Background: two upright masts carry the operator's rail and the monitors of a movable medical unit. Each stands on a steel base plate inside a closed housing. Design what holds a mast upright. Heights are from the plate's top.

- The mast is a round tube of 42.4 mm. It drops in from above and stands on the plate.
- Operators push the unit with up to 150 N at 868 mm. The mast must not rattle.
- A deck plate lies at 216 mm. The housing's end wall is 48 mm outboard of the mast's axis.
- The mast must come out with the housing closed. A key can enter through that wall at 23 and 186 mm.
- The base plate can be welded.
- Dry inside, but the room is washed.
- 20 a year.

A length of thick tube, welded upright on the plate, does the job. It is S235, 57 mm outside and 43 mm inside, so the mast drops in with 0.6 mm of play. At 198 mm it ends 18 mm below the deck plate.

Two M6 threads at 23 and 186 mm face the key openings. Their set screws press the mast against the far side of the bore at both ends, which takes out the play. The 7 mm wall is there for these threads: it gives each screw seven turns without a welded nut.

A push of 150 N at 868 mm puts 130 N m into the foot. With a section modulus of 12.3 cm³ that is 11 MPa, so strength does not decide. Sawn stock of 57 x 7 is not enough: a rolled wall may be 10% too thick, which takes 1.4 mm off the bore, more than the play, and the mast would not go in. So tube of 57 x 8.8 is cut to length, bored to 43 mm right through and given its two tapped holes.

The part in OpenSCAD (millimetres):

```openscad
// Mast socket.

$fn = 96;

PLATE_Z = 12;
PLATE_T = 20;
PLATE_TOP = PLATE_Z + PLATE_T;
SOCKET_D = 57;
SOCKET_BORE = 43;
SOCKET_H = 198;
SOCKET_SCREW_Z = [55, 218];
eps = 0.01;

// A hole down from the origin, along -z.
module drill(d, depth) {
    translate([0, 0, -depth])
        cylinder(d = d, h = depth + eps);
}

module round_tube(d, bore, length) {
    difference() {
        cylinder(d = d, h = length);
        translate([0, 0, -eps])
            cylinder(d = bore, h = length + 2 * eps);
    }
}

module tube() {
    difference() {
        round_tube(SOCKET_D, SOCKET_BORE, SOCKET_H);
        for (z = SOCKET_SCREW_Z)
            translate([SOCKET_D / 2, 0, z - PLATE_TOP])
                rotate([0, 90, 0])
                    drill(6, SOCKET_D / 2);
    }
}

tube();
```
